Most of a CNC cutting table's electrics are mounted and wired on a bench, then go into the cabinet as one unit through a 1,070 × 416 mm doorway. Four M6 spacers, 25 mm long, wait inside at 870 × 350 mm. To be carried, with width × height and fixing pitch in mm: four drivers 34 × 100 (two M4, 110); controllers 150 × 100 (M4, diagonal 140 × 110) and 100 × 100 (diagonal 90 × 110); a regulator 50 × 100 (diagonal 40 × 110); a board 150 × 80 (six M3, 70 × 70 grid); a 300 mm DIN rail (M4, 280); and an 840 × 60 wiring duct (three M4). Two power supplies, 225 × 124 and 129 × 97, have threads in their own backs: M4 at 150 × 50 and M3 at 105 × 77. Everything weighs about 5 kg and needs a common earth. 100 a year.

The plate is 900 × 380 mm, so it passes the doorway and still reaches the four spacers through 6.6 mm holes. I make it of 4 mm galvanised sheet: an M4 thread then has its own diameter in depth, and most units screw on from the front without nuts. The zinc stays unpainted, so metal cases and plate share one earth, with a 5.5 mm hole for the earth stud near the right edge.

The duct runs along the middle. Drivers, controllers and board stand above it; supplies, regulator and DIN rail hang below, so most wires drop or rise straight into the duct. The supplies have their threads in their backs, so they get clearance holes and are screwed from behind, where the 25 mm spacers leave room for the heads.

The outline is laser cut, and the small holes are drilled and tapped in a jig.

The part in FreeCAD (millimetres):

```python
"""Electronics plate."""

import FreeCAD as App
import Part
from FreeCAD import Vector

CLEAR = {3: 3.4, 4: 4.5, 5: 5.5, 6: 6.6, 8: 9, 10: 11}
PANEL_L = 900
PANEL_H = 380
PANEL_T = 4
PANEL_BOLTS = (870, 350)

# Each unit: centre, hole offsets, screw
DRIVERS = [((u, 120), [(-10, -55), (-10, 55)], 4) for u in (-368, -308, -248, -188)]
CONTROLLER = ((-40, 120), [(-70, -55), (70, 55)], 4)
HEIGHT_CONTROL = ((320, 120), [(-45, -55), (45, 55)], 4)
MOTOR_SUPPLY = ((-300, -112), [(u, v) for u in (-75, 75) for v in (-25, 25)], 4)
LOGIC_SUPPLY = ((-40, -112), [(u, v) for u in (-52.5, 52.5) for v in (-38.5, 38.5)], 3)
SHUNT = ((-142, -112), [(-20, -55), (20, 55)], 4)
BOARD = ((160, 110), [(u, v) for u in (-70, 0, 70) for v in (-35, 35)], 3)
DIN_RAIL = ((250, -110), [(-140, 0), (140, 0)], 4)
WIRE_DUCT = ((0, 0), [(-390, 0), (10, 0), (390, 0)], 4)
EARTH_AT = (420, -70)


def drilled(d, spots):
    return [Part.makeCylinder(d / 2, PANEL_T + 2, Vector(x, y, -PANEL_T - 1)) for x, y in spots]


def square(w, h):
    return [(x, y) for x in (-w / 2, w / 2) for y in (-h / 2, h / 2)]


def unit_spots(at, offsets):
    return [(at[0] + u, at[1] + v) for u, v in offsets]


TOP_UNITS = [*DRIVERS, CONTROLLER, HEIGHT_CONTROL]

# Tapped through, at the thread's nominal diameter
holes = []
for at, offsets, screw in (*TOP_UNITS, SHUNT, BOARD, DIN_RAIL, WIRE_DUCT):
    holes += drilled(screw, unit_spots(at, offsets))

# Clearance holes
for at, offsets, screw in (MOTOR_SUPPLY, LOGIC_SUPPLY):
    holes += drilled(CLEAR[screw], unit_spots(at, offsets))
holes += drilled(CLEAR[5], [EARTH_AT])
holes += drilled(CLEAR[6], square(*PANEL_BOLTS))

plate = Part.makeBox(PANEL_L, PANEL_H, PANEL_T, Vector(-PANEL_L / 2, -PANEL_H / 2, -PANEL_T))
corners = [e for e in plate.Edges if abs(e.Length - PANEL_T) < 1e-6]
plate = plate.makeFillet(6, corners)
plate = plate.cut(Part.makeCompound(holes))

result = plate
Part.show(result)
```
